In the bogies of a tracked carrier, each axle holds a plastic wheel on either side of two 6 mm plates that stand 51 mm apart inside. Measured from the axle's middle, each wheel's two ball bearings (20 x 47 x 14) lie at 50.5 to 64.5 mm and 142.5 to 156.5 mm, with a loose spacer between their inner rings. A 6 mm washer with a 16.5 mm bore follows, and the rings must be clamped through it. A cap closes the wheel at 187.5 mm. The worst static load is 1.85 kN on each wheel, 115 mm from the middle, in mud and water. The maker needs 800 a year, and the plates can be bored to suit.

The inner rings need a shoulder to be clamped against, so the axle is thicker in the middle than at its bearings. I take 28 mm bright S355 bar and leave its middle 101 mm unturned; that part is welded into the plates. Only the ends are turned:

- a 19.98 mm seat from the shoulder at 50.5 mm, ending 1 mm short of the outer bearing's face, so that the washer clamps its ring
- a 13 mm neck, where the thread can run out
- an M16 thread, which ends at 185.5 mm, 2 mm inside the cap

The weakest loaded section is the 20 mm seat at the shoulder. 1.85 kN × 64.5 mm is 119 N m, or 152 MPa. If one wheel takes the whole axle's load this doubles to about 300 MPa, still under the 355 MPa yield point. The ends are chamfered 0.8 mm to lead the bearings on.

The shoulders set the bar's size. Their edges lose 0.8 mm too, so their flat ends at 26.4 mm diameter, where this bearing (6204) needs at least 25.6 mm. On 25 mm bar it would end at 23.4 mm; behind the ring's own 1 mm corner, only 0.7 mm of its face would be held. I ask the plates' designer for 28.3 mm bores, which leave 0.3 mm for the weld fit.

CAD program (CadQuery, mm):

```python
"""Axle."""

import cadquery as cq

LUG_ROW = 115
WHEEL_W = 145
WHEEL_BEARING = (20, 47, 14)
INNER_SEAT = 8
OUTER_SEAT = 45
AXLE_WASHER = (16.5, 28, 6)  # bore, d, thickness: it bears on the inner ring alone
WHEEL_IN = LUG_ROW - WHEEL_W / 2
AXLE_D = 28  # chamfered, its shoulders keep a flat of 26.4; the bearing needs 25.6


def bearing_face(w):
    return w - OUTER_SEAT + WHEEL_BEARING[2]


w = WHEEL_W
ease = 0.8

shoulder, seat = WHEEL_IN + INNER_SEAT, WHEEL_IN + bearing_face(w)
tip = seat + AXLE_WASHER[2] + 23
journal_r, neck_r, thread_r = 19.98 / 2, 13 / 2, 16 / 2

# (r, z) corners of one end, from the middle outwards
end = [
    (AXLE_D / 2, shoulder - ease),
    (AXLE_D / 2 - ease, shoulder),
    (journal_r, shoulder),
    (journal_r, seat - 1 - ease),
    (journal_r - ease, seat - 1),
    (neck_r, seat - 1),
    (neck_r, seat + 3),
    (thread_r, seat + 3),
    (thread_r, tip - ease),
    (thread_r - ease, tip),
    (0, tip),
]

result = (
    cq.Workplane("XZ")
    .polyline([(r, -z) for r, z in end[::-1]] + end)
    .close()
    .revolve(360, (0, 0, 0), (0, 1, 0))
)
```
